A dust hood in two halves surrounds a router's cutter. The front half stays on the machine; this rear half comes off at each tool change, by hand. Datum: spindle axis, at the lower face of the collet nut; z up, x forward.

- The front half meets it in the plane x = 0. It is 170 mm across, from z 10 to 73, with M4 threads along x at y ±96, z 31.
- The spindle's fixed nose, 66 mm across, comes down to z 39. The hood is also set up to 20 mm lower on it.
- Sheet-metal guards lie over it at z 73.
- A brush strip is glued to the lower rim.
- A mist nozzle at (−44, −92, 47) aims at the cutter, at z −19 on the axis. It is mounted on one of the guards, which goes down with the hood.
- Chips and coolant mist hit the inside.
- 200 a year.

At 200 a year a mould isn't worth making, so the half is printed. PETG stands the mist and is tough enough for chips. It lies on its parting face, which comes out flat to meet the front half; the arch above needs support while printing.

The wall is 4 mm thick and the top 8 mm. The top's eye is 70 mm across, which leaves 2 mm round the spindle's nose. The top is between z 65 and 73, so even when set 20 mm lower it still surrounds the nose.

Two ears at y ±96 have 4.5 mm holes for thumb screws, so no tool is needed. With the half off, the collet nut is open to its spanners. A 9 mm window, drawn along the line from the nozzle to the cutter, lets the mist through and leaves the rest of the wall closed.

CAD program (FreeCAD, mm):

```python
"""Hood rear. Origin on the spindle's axis at the floor, 775 below the collet nut's lower face."""

import math
import FreeCAD as App
import Part
from FreeCAD import Vector

CLEAR = {3: 3.4, 4: 4.5, 5: 5.5, 6: 6.6, 8: 9, 10: 11}


def grid(xs, ys):
    return [(x, y) for x in xs for y in ys]


def both(v, about=0):
    return (about - v, about + v)


TIP_Z = 754
HOOD_D = 170
HOOD_Z = (785, 848)
HOOD_WALL = 4
HOOD_TOP = 8
HOOD_EYE = 70
HOOD_SCREW_X, HOOD_SCREW_Y, HOOD_EARS, HOOD_EAR_T = (10, 36), 62, grid(both(96), [806]), 8
LANCE_X = (-44, 22)
NOZZLE_Y = -92
NOZZLE_Z = 822
MIST_WINDOW_D = 9


def block(xs, ys, zs):
    size = [abs(b - a) for a, b in (xs, ys, zs)]
    return Part.makeBox(*size, Vector(min(xs), min(ys), min(zs)))


def rod(d, z0, z1, at=(0, 0)):
    return Part.makeCylinder(d / 2, z1 - z0, Vector(*at, z0))


def mist_aim(x):
    """From a lance's nozzle to the cutter's edge."""
    nozzle = Vector(x, NOZZLE_Y, NOZZLE_Z)
    return nozzle, Vector(0, 0, TIP_Z + 2) - nozzle


(low, top), r = HOOD_Z, HOOD_D / 2

hood = rod(HOOD_D, low, top)
hood = hood.makeChamfer(2, [e for e in hood.Edges if abs(e.CenterOfMass.z - top) < 0.01])
ears = [
    block(both(HOOD_EAR_T), (math.copysign(r - 6, y), y + math.copysign(8, y)), both(9, z))
    for y, z in HOOD_EARS
]
hood = hood.multiFuse(ears).removeSplitter()

hood = hood.cut(rod(HOOD_D - 2 * HOOD_WALL, low, top - HOOD_TOP))
hood = hood.cut(rod(HOOD_EYE, top - HOOD_TOP, top))
for at in grid(HOOD_SCREW_X, both(HOOD_SCREW_Y)):
    hood = hood.cut(rod(6, top - HOOD_TOP, top, at))
for y, z in HOOD_EARS:
    hood = hood.cut(Part.makeCylinder(CLEAR[4] / 2, 2 * HOOD_EAR_T, Vector(-HOOD_EAR_T, y, z), Vector(1, 0, 0)))
for x in LANCE_X:
    nozzle, aim = mist_aim(x)
    hood = hood.cut(Part.makeCylinder(MIST_WINDOW_D / 2, 40, nozzle, aim))

rear = block((-HOOD_D, 0), both(HOOD_D), (low - 1, top + 1))
result = hood.common(rear).removeSplitter()
Part.show(result)
```
